- Inner half of a toy robot's right thigh, 100,000 a year. Datum: hip axis in the leg's middle plane, which is the seam.
- Hip hub: 7.2 mm journal; its shoulder, 14.35 mm inward, has three teeth 1 mm high with 45° flanks. A spring presses the thigh on with 22 N.
- Pelvis: a fixed 4 mm steel rod, 9.3 mm forward and 2.6 mm down, must stop the swing 23° either side of hip-over-knee. Worst force 287 N.
- A steel link, 1.2 mm thick, runs from that rod to the knee, 3.8 mm inward. It must not bow inward.
- Knee axis 8 mm back, 55 mm down. The shin's round top is 22 mm wide, carries lugs 2.2 mm proud and bends 0 to 46°. The outer half's 6 mm axle ends here.
- Outer half: screws enter from outside, 1.2 mm back, 14.8 and 24 mm down.
- A motor lead crosses from the pelvis 8.8 mm from the hip axis, 3.3 mm back and 8.2 mm down; its plug needs 4.8 mm.

This half has to be bearing, clutch face and end stop at once, so most of its shape gathers round the hip. It is an ABS moulding with 1.8 mm walls, pulled sideways.

A 14 mm disc forms the thrust face. Its 7.4 mm bore runs on the journal, and three notches take the hub's teeth. Outside the disc a curved slot, 4.2 mm wide on a 9.7 mm radius, lets the rod travel 23° each way and then meets it. The wall is thickened round this slot because the 287 N land on its ends. A second curved slot, 4.8 mm wide, passes the plug and lets the lead swing.

Below, an 18 mm round ear covers the shin. Crossed ribs, 1.4 mm thick, stand between the shin's lugs and stop the knee at both ends. A well in the ear sinks the screw that closes the knee on the axle. Two bosses take the outer half's screws. A hollow peg ends 0.3 mm from the link and keeps it from bowing inward.

The model, in CadQuery:

```python
"""Right thigh inner."""

import math
import cadquery as cq

WALL = 1.8
DRAFT = 1.0
PIN_DRAFT = 0.6  # ribs, bosses and bores
PLAY = 0.3  # running fits
FAR = 45  # beyond every shell
PILOT_D = 1.75
CLEAR_D = 2.4
WELL_D = 4.7
BOSS_D = 4.4
WELL_WALL, WELL_FLOOR = 1.1, 1.5
LINK_PIN_D = 4
BONE = (8, -55)  # hip to knee, and knee to ankle: back, up
LINK_OFFSET = (-9.3, -2.6)  # the parallel links stand this far from the leg's axes
LEAN = math.degrees(math.atan2(BONE[0], -BONE[1]))  # at mid-stride the ankles hang plumb under the hips
STRIDE = 23
THIGH = ((-63, -10.8, 15, -14.5, 14.5, 3.8, 3.6), (-45, -14, 15, -15, 15, 3.4, 3.4), (-24, -17, 17, -14.5, 14.5, 2.8, 3.2), (-9, -16.4, 15.5, -13.5, 13, 3.2, 3), (9.9, -15.8, 14.5, -13.5, 12.5, 3.4, 3))
THIGH_TOP = 13  # a barrel on the inner side
THIGH_SCREWS = [(1.2, -14.8), (1.2, -24)]  # under the insert
HUB_JOURNALS = (7.2, 6.8)
THIGH_PAD, THIGH_PAD_D, THIGH_LAND = -14.25, 14, 3  # the thigh's thrust face toward the pelvis, and the length of its bearings
DETENTS, DETENT_H, DETENT_TIP = 3, 1, 0.4  # teeth with flanks at 45 degrees
WIRE_R, WIRE_ANGLE, WIRE_SLOT, WIRE_PLAY = 8.8, -68, 4.8, 7  # where the lead leaves the pelvis; the slot passes its plug, and is so many degrees shorter than the stride
KNEE_SEAM = -4
KNEE_EAR_D, KNEE_EAR_X, KNEE_HALF = 18, 17, 11
KNEE_RIB_T = 1.4
CAP_RING = (7, 10)  # the groove round the caps of knees and ankles
LINK_EYE = 6.8
LINK_T = 1.2
LINK_PLAY = 0.1
CRANK_T = 3.6
SHIN_LINK_X = -CRANK_T / 2 - LINK_PLAY - LINK_T / 2  # the links lie side by side on the knee pin, on the inner side of the crank
THIGH_LINK_X = SHIN_LINK_X - LINK_T - LINK_PLAY
THIGH_GUIDE = (-4, -35)
HUB_D = 11


def rise(length, angle=DRAFT):
    return abs(length) * math.tan(math.radians(angle))


def polar(radius, angle, centre=(0, 0)):
    return centre[0] + radius * math.cos(math.radians(angle)), centre[1] + radius * math.sin(math.radians(angle))


def section(row, slope):
    """Half of a rounded outline at height s, u0 to u1 across and w0 deep; n0 and n1 say how square it is at u0 and u1."""
    s, u0, u1, w0, _, n0, n1 = row
    middle, half = (u0 + u1) / 2, (u1 - u0) / 2
    lean, fine = min(slope * abs(w0), 0.6 * half), []
    for k in range(201):
        turn, power = k * math.pi / 200, 2 / (n1 if k < 100 else n0)
        up = math.sin(turn) ** power if 0 < k < 200 else 0
        across = math.copysign(abs(math.cos(turn)) ** power, math.cos(turn))
        fine.append(cq.Vector(w0 * up, middle + (half - lean * up) * across, s))
    run = [0]
    for a, b in zip(fine, fine[1:]):
        run.append(run[-1] + (b - a).Length)
    points = [fine[0]]
    for k in range(1, 14):
        d = run[-1] * k / 14
        i = sum(r <= d for r in run) - 1
        points.append(fine[i] + (fine[i + 1] - fine[i]) * ((d - run[i]) / (run[i + 1] - run[i])))
    points.append(fine[-1])
    ways = [cq.Vector(way * w0, -lean, 0).normalized() * (run[-1] / 14) for way in (1, -1)]
    curve = cq.Edge.makeSpline(points, tangents=ways, parameters=list(range(15)), scale=False)
    return cq.Wire.assembleEdges([curve, cq.Edge.makeLine(cq.Vector(0, u0, s), cq.Vector(0, u1, s))])


def closed_end(row, depth):
    """Rows that close an end over depth: a barrel about the pull."""
    s, u0, u1, w0, w1, n0, n1 = row
    middle, rows = (u0 + u1) / 2, []
    for f in (0.12, 0.2, 0.3, 0.4, 0.5, 0.6, 0.7, 0.8, 0.87, 0.93, 0.97, 0.99, 1):
        g = 1 - (1 - f) ** 4 * 1.3
        rows.append((s + depth * (1 - math.sqrt(1 - f * f)), middle + (u0 - middle) * f, middle + (u1 - middle) * f, w0 * g, w1 * g, n0, n1))
    return rows


def even(rows, count):
    """Rows at even steps, on curves that pass through the given ones without overshoot."""
    steps = [math.hypot(b[0] - a[0], max(abs(v - u) for u, v in zip(a[1:5], b[1:5]))) for a, b in zip(rows, rows[1:])]
    rates = [[(v - u) / h for u, v in zip(a, b)] for a, b, h in zip(rows, rows[1:], steps)]
    slopes = [rates[0], *([2 * p * q / (p + q) if p * q > 0 else 0 for p, q in zip(a, b)] for a, b in zip(rates, rates[1:])), rates[-1]]
    out = []
    for i in range(count):
        d, k = i * sum(steps) / (count - 1), 0
        while k < len(steps) - 1 and d > steps[k]:
            d, k = d - steps[k], k + 1
        t, h = d / steps[k], steps[k]
        out.append([(1 + 2 * t) * (1 - t) ** 2 * a + t * (1 - t) ** 2 * h * p + t * t * (3 - 2 * t) * b + t * t * (t - 1) * h * q for a, b, p, q in zip(rows[k], rows[k + 1], slopes[k], slopes[k + 1])])
    return out


def slope_at(rows, k, i):
    a, b = rows[max(k - 1, 0)], rows[min(k + 1, len(rows) - 1)]
    return (b[i] - a[i]) / (b[0] - a[0])


def skin(inset=0, count=18):
    """A smooth body through the rows (s, u0, u1, w0, w1, n0, n1) of the thigh, inset from its outer surface."""
    rows = [(r[0], *(r[i] + inset * math.hypot(1, slope_at(THIGH, k, i)) * (1 if i % 2 else -1) for i in range(1, 5)), *r[5:]) for k, r in enumerate(THIGH)]
    first, *middle, last = rows
    first = (first[0] - 0.5 * inset, *first[1:])
    last = (last[0] - inset, *last[1:])
    rows = even([first, *middle, *reversed(closed_end(last, inset - THIGH_TOP))], count)
    steep = [min(math.hypot(1, max(abs(slope_at(rows, k, 1)), abs(slope_at(rows, k, 2)))), 4) for k in range(count)]
    return cq.Workplane(obj=cq.Solid.makeLoft([section(row, rise(k, 1.5 * DRAFT)) for row, k in zip(rows, steep)]))


def outline(corners, inset):
    """The corners of a counterclockwise outline, moved inward."""
    flat, tips = [cq.Vector(u, v, 0) for u, v in corners], []
    for k, corner in enumerate(flat):
        come, go = (corner - flat[k - 1]).normalized(), (flat[(k + 1) % len(flat)] - corner).normalized()
        tip = corner + cq.Vector(0, 0, 1).cross(come + go) * (inset / (1 + come.dot(go)))
        tips.append((tip.x, tip.y))
    return tips


def block(corners, w0, w1, inset=0, draft=DRAFT):
    """An outline at w0 that narrows toward w1; with a negative draft it widens."""
    return (
        cq.Workplane("YZ", origin=(w0, 0, 0))
        .polyline(outline(corners, inset)).close()
        .workplane(offset=w1 - w0)
        .polyline(outline(corners, inset + rise(w1 - w0, draft))).close()
        .loft(ruled=True)
    )


def rib(corners, tip, root):
    """A rib that has its outline at the tip and thickens toward the root."""
    return block(corners, tip, root, draft=-PIN_DRAFT)


def box(u0, u1, v0, v1):
    return [(u0, v0), (u1, v0), (u1, v1), (u0, v1)]


def spun(at, *profile):
    """A body of revolution through at = (y, z), from (radius, x) pairs."""
    points = [(w, r) for r, w in ((0, profile[0][1]), *profile, (0, profile[-1][1]))]
    return cq.Workplane("XY", origin=(0, *at)).polyline(points).close().revolve(360, (0, 0, 0), (1, 0, 0))


def puck(at, d, inset, face, size=1):
    """A round boss with a bevelled rim."""
    size = max(size - 0.6 * inset, 0.2)
    return spun(at, (d / 2 - inset + rise(face), 0), (d / 2 - inset, inset + size - face), (d / 2 - inset - size, inset - face))


def peg(at, d, tip, root, draft=PIN_DRAFT):
    """A boss or core pin of diameter d at its tip."""
    return spun(at, (d / 2, tip), (d / 2 + rise(root - tip, draft), root))


def arc_slot(radius, a0, a1, width, w0, w1):
    """A slot with round ends along an arc about the hip."""
    outer, inner, middle = radius + width / 2, radius - width / 2, (a0 + a1) / 2
    return (
        cq.Workplane("YZ", origin=(w0, 0, 0))
        .moveTo(*polar(outer, a0))
        .threePointArc(polar(outer, middle), polar(outer, a1))
        .threePointArc(polar(width / 2, a1 + 90, polar(radius, a1)), polar(inner, a1))
        .threePointArc(polar(inner, middle), polar(inner, a0))
        .threePointArc(polar(width / 2, a0 - 90, polar(radius, a0)), polar(outer, a0))
        .close()
        .extrude(w1 - w0)
    )


def pilot_boss(at, depth=9):
    """The boss that a screw bites in, and its pilot hole. It stands on the shell and ends at the seam."""
    return peg(at, BOSS_D, 0, -FAR), spun(at, (CLEAR_D / 2, 0.1), (PILOT_D / 2, -0.5), (PILOT_D / 2 - rise(depth, PIN_DRAFT), -depth))


def screw_well(at, seat):
    """The tube in which a screw's head sinks, and its stepped hole."""
    floor = seat - WELL_FLOOR
    return peg(at, WELL_D + 2 * WELL_WALL, seat, -FAR), spun(at, (CLEAR_D / 2, seat + 0.1), (CLEAR_D / 2, floor), (WELL_D / 2, floor), (WELL_D / 2 + rise(-FAR - floor, PIN_DRAFT), -FAR))


KNEE = BONE
LINK_R = math.hypot(*LINK_OFFSET)
LINK_ANGLE = math.degrees(math.atan2(LINK_OFFSET[1], LINK_OFFSET[0]))
HUB_SHOULDER = THIGH_PAD - 0.1


def cap_groove(at, face, ring=CAP_RING):
    return spun(at, (ring[1] / 2 - 0.2, 0.7 - face), (ring[1] / 2, -face - 1)).cut(spun(at, (ring[0] / 2 + 0.2, 1 - face), (ring[0] / 2, -face - 2)))


def thigh_form(inset):
    ends = block([(-FAR, KNEE[1] + KNEE_SEAM), (KNEE[0], KNEE[1] + KNEE_SEAM), (FAR, KNEE[1] + 25), (FAR, FAR), (-FAR, FAR)], 1, -FAR, -inset / 2)
    return skin(inset).intersect(ends).union(puck(KNEE, KNEE_EAR_D, inset, KNEE_EAR_X))


def detents(reach, deeper=0):
    """The teeth on the hip hub's shoulder."""
    foot, tip = DETENT_TIP / 2 + DETENT_H + 0.2, DETENT_TIP / 2 - deeper
    top = HUB_SHOULDER + DETENT_H + deeper
    start = HUB_JOURNALS[0] / 2 - 0.6
    tooth = (
        cq.Workplane("XZ", origin=(0, start, 0))
        .polyline([(HUB_SHOULDER - 0.2, -foot), (HUB_SHOULDER - 0.2, foot), (top, tip), (top, -tip)]).close()
        .extrude(start - reach)
    )
    return [tooth.rotate((0, 0, 0), (1, 0, 0), LEAN + 360 * k / DETENTS) for k in range(DETENTS)]


def make_left_thigh_inner():
    core = thigh_form(WALL / 2)
    half = thigh_form(0).cut(thigh_form(WALL))

    # Room for the shin's top between the ears.
    half = half.cut(peg(KNEE, KNEE_EAR_D + 1.6, -KNEE_HALF, 1))

    reach, t = KNEE_EAR_D / 2 - WALL / 2, KNEE_RIB_T / 2
    for u, v in ((reach, t), (t, reach)):
        half = half.union(rib(box(KNEE[0] - u, KNEE[0] + u, KNEE[1] - v, KNEE[1] + v), -KNEE_HALF - PLAY, 1.4 - KNEE_EAR_X))

    bosses, holes = zip(*(pilot_boss(at) for at in THIGH_SCREWS))
    well, knee_hole = screw_well(KNEE, -KNEE_HALF)
    stride = (LINK_ANGLE + LEAN - STRIDE, LINK_ANGLE + LEAN + STRIDE)
    slot_wall = arc_slot(LINK_R, stride[0] - 6, stride[1] + 6, LINK_PIN_D + 3.4, THIGH_PAD + THIGH_LAND + 1, -FAR)
    for feature in (*bosses, well, slot_wall):
        half = half.union(feature.intersect(core))
    half = half.union(spun((0, 0), (THIGH_PAD_D / 2, THIGH_PAD), (THIGH_PAD_D / 2 + 0.03, THIGH_PAD + 1.6), (THIGH_PAD_D / 2 - 0.03, THIGH_PAD + THIGH_LAND + 0.8)))

    half = half.cut(arc_slot(LINK_R, stride[0], stride[0] + STRIDE, LINK_EYE + 0.4, THIGH_LINK_X - LINK_T, 0))  # room for the link's eye
    for tool in (
        *holes,
        knee_hole,
        spun((0, 0), (HUB_JOURNALS[0] / 2 + 0.5, THIGH_PAD - 0.1), (HUB_JOURNALS[0] / 2 + 0.1, THIGH_PAD + 0.3), (HUB_JOURNALS[0] / 2 + 0.1, 0)),
        *detents(HUB_D / 2 + 0.2, 0.1),
        arc_slot(LINK_R, stride[0] + 0.6, stride[1] - 0.6, LINK_PIN_D + 0.2, THIGH_LINK_X - 2, -FAR),  # its ends stop the stride
        arc_slot(WIRE_R + 0.7, WIRE_ANGLE + LEAN - STRIDE + WIRE_PLAY, WIRE_ANGLE + LEAN + STRIDE - WIRE_PLAY, WIRE_SLOT, THIGH_PAD + 5, -FAR),
    ):
        half = half.cut(tool)

    # A hollow peg that ends beside a link, and its core.
    tip = THIGH_LINK_X - (LINK_T / 2 + PLAY)
    half = half.union(peg(THIGH_GUIDE, LINK_PIN_D - 0.1, tip, -FAR).intersect(core))
    half = half.cut(peg(THIGH_GUIDE, 1.7, -11.5, tip + 0.1))
    return half.cut(cap_groove(KNEE, KNEE_EAR_X))


result = make_left_thigh_inner().mirror("YZ")
```
